A machine's sheet-steel canopy has a large front opening, closed by a hood, and the left edge of its 1.5 mm skin needs stiffening. Seen from the side, the skin rises 227 mm from the deck, leans back 6 degrees, and turns through a 60 mm radius into a roof 869 mm above the deck; the roof's edge is 485 mm behind the front. The stiffener also holds a buffer block for the shut hood, with two M4 inserts 30 mm apart, centred 397 mm behind the front and 851.5 mm up, loaded with 34 N. A safety switch, with inserts 22 mm apart along the slope, sits 505 mm up the slope and 68 mm in from the skin's outside. Moving cables pass 40 mm under the roof. Forty a year.

A strip standing at right angles to the skin stiffens the edge best, and cutting it to the profile avoids bending a flange round a curve. The laser cuts it in one piece from 3 mm DC01, and it is welded on and powder coated with the canopy.

Its outer edge follows the inside of the skin, from the deck to the roof's edge. The inner edge runs 30 mm below the skin's outside, so the strip is 28.5 mm deep and the cables keep 10 mm clear.

The switch sits deeper than that, so an ear grows inward at its place. The ear is 48 mm wide at the root, 34 mm at the tip, and ends 8 mm past the two screw holes. The buffer's holes fall within the strip itself. All four are 4.5 mm, for M4 screws.

The part in FreeCAD (millimetres):

```python
"""Pillar rim. z counts up from the floor, with the deck at 785; x counts forward from the machine's middle, with the skin's front at 650."""

import math
import FreeCAD as App
import Part
from FreeCAD import Vector

SKIN = 1.5
CLEAR = {3: 3.4, 4: 4.5, 5: 5.5, 6: 6.6, 8: 9, 10: 11}  # ISO 273 medium


def both(half):
    """Two places, one to each side of a middle."""
    return -half, half


HALF_DEPTH = 650
DECK_Z = 785
KNEE_Z, ROOF_Z, LEAN, CORNER_R = 1012, 1654, 6, 60
RIM = 30
RIM_T = 3
HINGE_X = 165
REST_X = (229, 277)
REST_H = 24
REST_HOLES = both(15)
HOOD_PLATE_T = 4
REST_Z = ROOF_Z - SKIN - HOOD_PLATE_T - REST_H / 2
SWITCH_UP = 505
SWITCH_DEEP = 68
SWITCH_HOLES = both(11)
SLOPE = App.Placement(Vector(HALF_DEPTH, 0, KNEE_Z), App.Rotation(Vector(0, 1, 0), -LEAN))  # x outward, z up the slope


def bore(shape, spots, d):
    """Holes right through the strip, at the given x and z."""
    return shape.cut([Part.makeCylinder(d / 2, RIM_T, Vector(x, -RIM_T / 2, z), Vector(0, 1, 0)) for x, z in spots])


def outline(y, corners):
    """A closed face at the given y; a corner (x, z, radius) is rounded."""
    points = [Vector(corner[0], y, corner[1]) for corner in corners]
    edges = []
    starts, ends = [], []
    arcs = []
    for i, corner in enumerate(corners):
        point = points[i]
        if len(corner) == 3:
            radius = corner[2]
            back = (points[i - 1] - point).normalize()
            ahead = (points[(i + 1) % len(points)] - point).normalize()
            half = back.getAngle(ahead) / 2
            reach = radius / math.tan(half)
            middle = point + (back + ahead).normalize() * (radius / math.sin(half) - radius)
            starts.append(point + back * reach)
            ends.append(point + ahead * reach)
            arcs.append(Part.Arc(starts[-1], middle, ends[-1]).toShape())
        else:
            starts.append(point)
            ends.append(point)
            arcs.append(None)
    for i, arc in enumerate(arcs):
        if arc:
            edges.append(arc)
        edges.append(Part.LineSegment(ends[i], starts[(i + 1) % len(starts)]).toShape())
    return Part.Face(Part.Wire(edges))


def front_profile(depth, low, knee=None):
    """From the deck up the front and round onto the roof, depth under the outside; the top corner has the radius of that depth."""
    lean = math.radians(LEAN)
    knee_z = KNEE_Z - depth * math.tan(lean / 2)
    top_x = HALF_DEPTH - depth - (ROOF_Z - depth - knee_z) * math.tan(lean)
    return [(HALF_DEPTH - depth, low), (HALF_DEPTH - depth, knee_z, *([knee] if knee else [])), (top_x, ROOF_Z - depth, CORNER_R - depth)]


def on_slope(up, depth):
    """The x and z of a place up the slope from the knee."""
    spot = SLOPE.multVec(Vector(-depth, 0, up))
    return spot.x, spot.z


def switch_holes(depth):
    return [on_slope(SWITCH_UP + up, depth) for up in SWITCH_HOLES]


def rim_plate(low, end, ear):
    """A strip under the skin's edge, in the plane y = 0, from the height low to end on the roof; ear: the depth of the door switch's holes."""
    outer, inner = front_profile(SKIN, low, SKIN), front_profile(RIM, low)
    lug = [on_slope(SWITCH_UP + 24, RIM), (*on_slope(SWITCH_UP + 17, ear + 8), 4), (*on_slope(SWITCH_UP - 17, ear + 8), 4),
           on_slope(SWITCH_UP - 24, RIM)]
    corners = outer + [(end, ROOF_Z - SKIN), (end, ROOF_Z - RIM), inner[2], *lug, inner[1], inner[0]]
    return outline(-RIM_T / 2, corners).extrude(Vector(0, RIM_T, 0))


rim = rim_plate(DECK_Z, HINGE_X, SWITCH_DEEP)
rim = bore(rim, [(sum(REST_X) / 2 + x, REST_Z) for x in REST_HOLES], CLEAR[4])
rim = bore(rim, switch_holes(SWITCH_DEEP), CLEAR[4])

result = rim
Part.show(result)
```
